- The top member of a clamshell grab: it joins the rotator above to the grab's frame and closing cylinder below.
- Datum: the rotator's axis.
- Above: a rotator flange of 136 mm diameter, with four M10 threads 16 mm deep at 55 mm radius, at 45° to the columns' line.
- Below: two columns of 50.8 mm square tube, one each side, leaning outward by 12°. Where they meet the head their centres are 93.4 mm from the axis.
- Below, on the axis: a 35 mm piston rod with an M24 end, 24 mm long, which has to be held.
- Loads: the rod pushes up with 53 kN when the grab closes and pulls with 37 kN when it opens. The columns react both.
- Soil, rain and knocks.
- 20 a year.

The closing force runs up the rod and back down the two columns, so the head is a short beam loaded in its middle. The moment is 53 kN × 187 mm / 4 = 2.5 kN·m.

It is one S355 plate, 25.4 mm thick. Across the centre it is 144 mm wide, less the 24 mm hole, which gives 192 MPa. At 19 mm the same section would reach about 340 MPa. The thickness also takes the whole 24 mm of the rod's thread, tapped straight into the plate.

The outline bulges to 72 mm from the axis to cover the rotator's flange, and narrows to round ends 127 mm out. These leave a ledge round each column for its weld. Four 11 mm holes let M10 bolts come up from below, between the rod and the columns. At this thickness the plate is cut by plasma, then drilled and tapped.

The model, in build123d:

```python
"""Grab head."""

import math
from build123d import *

T25 = 25.4
CLEAR = {3: 3.4, 4: 4.5, 5: 5.5, 6: 6.6, 8: 9, 10: 11, 12: 13.5, 16: 17.5}
ROTATOR_PCR = 55


def polar(r, angle, about=(0, 0)):
    return (about[0] + r * math.cos(math.radians(angle)), about[1] + r * math.sin(math.radians(angle)))


def heading(a, b):
    return math.degrees(math.atan2(b[1] - a[1], b[0] - a[0]))


def circle_of(r, count, first=0):
    return [polar(r, first + 360 * k / count) for k in range(count)]


def face_of(arcs):
    """A face from arcs (start, middle, end), each tied to the next by a straight line."""
    edges = []
    for (a, m, b), (following, _, _) in zip(arcs, arcs[1:] + arcs[:1]):
        if math.dist(a, b) > 1e-6:
            edges.append(Edge.make_three_point_arc(a, m, b))
        if math.dist(b, following) > 1e-6:
            edges.append(Edge.make_line(b, following))
    face = Face(Wire(edges))
    return face if face.normal_at().Z > 0 else -face


def tangent(a, b):
    """The direction from both centres to where a belt leaves circle a (x, y, r) for circle b, anticlockwise."""
    return heading(a, b) - math.degrees(math.acos((a[2] - b[2]) / math.dist(a[:2], b[:2])))


def around(*circles):
    """The outline of a belt round circles (x, y, r), anticlockwise; it passes inside one whose r is negative."""
    arcs = []
    for a, c, b in zip(circles[-1:] + circles[:-1], circles, circles[1:] + circles[:1]):
        start, end = tangent(a, c), tangent(c, b)
        sweep = (end - start) % 360 if c[2] >= 0 else -((start - end) % 360)
        arcs.append(tuple(polar(c[2], start + sweep * f, c) for f in (0, 0.5, 1)))
    return face_of(arcs)


def discs(spots, d, mode=Mode.SUBTRACT):
    with Locations(*spots):
        Circle(d / 2, mode=mode)


with BuildPart() as head:
    with BuildSketch():
        add(around((0, -85, 42), (12, 0, 60), (0, 85, 42), (-12, 0, 60)))
        discs([(0, 0)], 24)
        discs(circle_of(ROTATOR_PCR, 4, 45), CLEAR[10])
    extrude(amount=-T25)

result = head.part
```
